- Mounts a servo motor behind a strain wave reducer in a robot's two largest joints, and keeps the reducer's grease in.
- Datum: the reducer's rear face; the motor's mounting face lies 18 mm behind it.
- Reducer: 107 mm across, with a 68 mm boss 3 mm high. Eight M5 positions on a 96 mm circle: four, from 22.5°, carry heads 8.5 mm wide and 5 mm high; the four between are free for screws that run on through the reducer.
- Motor: 50 mm pilot, 3 mm high; 7 mm flange; four M5 × 16 screws on 70 mm at 45°; 1.75 kg; 3.8 N m peak.
- The wave generator on the motor's shaft is 61 mm across. It must come out with the motor while the reducer stays in place.
- 600 a year, two per robot.

A 61 mm wave generator cannot pass a 50 mm motor pilot, so motor, adapter and generator leave together, and the generator slides out of the reducer's rear. That makes this a separate ring, and it settles the holes. Four of 5.5 mm take the screws that hold the adapter. Four of 9 mm clear the heads that keep the reducer in place.

It is turned from 6061-T6, with both pilot bores on one axis, because motor and reducer must run true to each other. The load is small; the 18 mm thickness comes from the motor's position.

Each bore has a step for an O-ring: 1.5 mm deep round the boss and 1.15 mm round the motor's pilot. The motor's M5 threads are blind, 10.5 mm deep, so grease cannot creep out along them.

The outside matches the reducer's 107 mm. The 9 mm holes leave only 1 mm of metal at the rim, which carries no load there.

The part in build123d (millimetres):

```python
"""Motor adapter: z = 0 lies 10 mm in front of the reducer's rear face, and the motor's side looks down."""

import math
from collections import namedtuple
from build123d import *

PITCH = {2: 0.4, 3: 0.5, 4: 0.7, 5: 0.8, 6: 1, 8: 1.25}  # ISO coarse threads
CLEARANCE = {2: 2.4, 3: 3.4, 4: 4.5, 5: 5.5, 6: 6.6, 8: 9, 10: 11}  # ISO 273, medium
LEAD = 0.5  # lead-in chamfer
SEAM = 0.2  # between pieces that must not bear on each other
Holes = namedtuple("Holes", "size pcd count start depth", defaults=(0,))  # a circle of holes; depth of thread or reaming
Reducer = namedtuple("Reducer", "size od flange length pilot pilot_h boss bearing ring roller recess screws output dowel torque grams")
BOSS_H = 3  # pilot on the motor's side
SIZE_25 = Reducer(25, 107, 10, 36, 86, 18, 68, 85, 66, 6, 20, Holes(5, 96, 8, 22.5, 13.5), Holes(8, 42, 8, 22.5, 12), Holes(4, 54, 1, 0), 67, 1500)
OWN_SCREWS, ADAPTER_SCREWS = (SIZE_25.screws._replace(count=4, start=a) for a in (22.5, 67.5))  # four keep the reducer on while the motor is out
HEAD_HOLE = 9  # in the adapter, over the heads of those four
Seal = namedtuple("Seal", "cord width depth")  # an O-ring in a step, squeezed by a quarter; the two shut the grease room
BOSS_SEAL, PILOT_SEAL = Seal(2, 2.7, 1.5), Seal(1.5, 2, 1.15)  # round the reducer's boss and the motor's pilot
Frame = namedtuple("Frame", "width corner flange pilot screws shaft shaft_h key end_screw washer front rear stator rotor cover adapter")
FRAME_60 = Frame(60, 80, 7, 50, Holes(5, 70, 4, 45, 10.5), 14, 30, (5, 16, 3), 5, (20, 2.5), (17, 35, 10), (10, 26, 8), 54, 30, 18, 18)
TOP = (Align.CENTER, Align.CENTER, Align.MAX)
FLIP = Rot(180, 0, 0)


def polar(r, angle, z=0):
    return Vector(r * math.cos(math.radians(angle)), r * math.sin(math.radians(angle)), z)


def angles(holes):
    return [holes.start + 360 * k / holes.count for k in range(holes.count)]


def on_top(holes, z):
    """The holes' mouths on a face that looks up."""
    return [Pos(polar(holes.pcd / 2, a, z)) for a in angles(holes)]


def below(holes, z):
    return [place * FLIP for place in on_top(holes, z)]


def chamfered(section):
    """A half section (r, z), whose points with a third number are chamfered by so much."""
    points = []
    for before, (r, z, *size), after in zip([section[-1], *section], section, [*section[1:], section[0]]):
        for other in (before, after) if size else ():
            share = size[0] / math.dist((r, z), other[:2])
            points.append((r + (other[0] - r) * share, z + (other[1] - z) * share))
        if not size:
            points.append((r, z))
    return points


def turn(section, mode=Mode.ADD, plane=Plane.XY):
    """Revolves a half section about the plane's z."""
    with BuildSketch(Plane(plane.origin, x_dir=plane.x_dir, z_dir=-plane.y_dir), mode=Mode.PRIVATE) as sketch:
        with BuildLine():
            Polyline(chamfered(section), close=True)
        make_face()
    revolve(sketch.sketch, axis=Axis(plane.origin, plane.z_dir), mode=mode)


def drill(places, d, depth):
    with Locations(*places):
        Cylinder(d / 2, depth, align=TOP, mode=Mode.SUBTRACT)


def tap(places, size, depth):
    """A blind thread, with its core hole two pitches deeper."""
    drill(places, size, depth)
    drill(places, size - PITCH[size], depth + 2 * PITCH[size])


def reducer_seat(reducer, frame):
    """Bore from the motor's face up to the reducer's flange: the pilot of each, with its O-ring step."""
    pilot, boss, face, motor = frame.pilot / 2, reducer.boss / 2, -reducer.flange, -reducer.flange - frame.adapter
    return [(pilot + PILOT_SEAL.width, motor), (pilot + PILOT_SEAL.width, motor + PILOT_SEAL.depth), (pilot, motor + PILOT_SEAL.depth, 0.3), (pilot, face - BOSS_H - SEAM),
            (boss, face - BOSS_H - SEAM), (boss, face - BOSS_SEAL.depth, 0.3), (boss + BOSS_SEAL.width, face - BOSS_SEAL.depth), (boss + BOSS_SEAL.width, face)]


ADAPTER_FACE = -SIZE_25.flange - FRAME_60.adapter
ADAPTER_SECTION = [(SIZE_25.od / 2, -SIZE_25.flange, LEAD), (SIZE_25.od / 2, ADAPTER_FACE, LEAD), *reducer_seat(SIZE_25, FRAME_60)]

with BuildPart() as adapter:
    turn(ADAPTER_SECTION)
    drill(below(ADAPTER_SCREWS, ADAPTER_FACE), CLEARANCE[ADAPTER_SCREWS.size], FRAME_60.adapter)
    drill(below(OWN_SCREWS, ADAPTER_FACE), HEAD_HOLE, FRAME_60.adapter)
    tap(below(FRAME_60.screws, ADAPTER_FACE), FRAME_60.screws.size, FRAME_60.screws.depth)

result = adapter.part
```
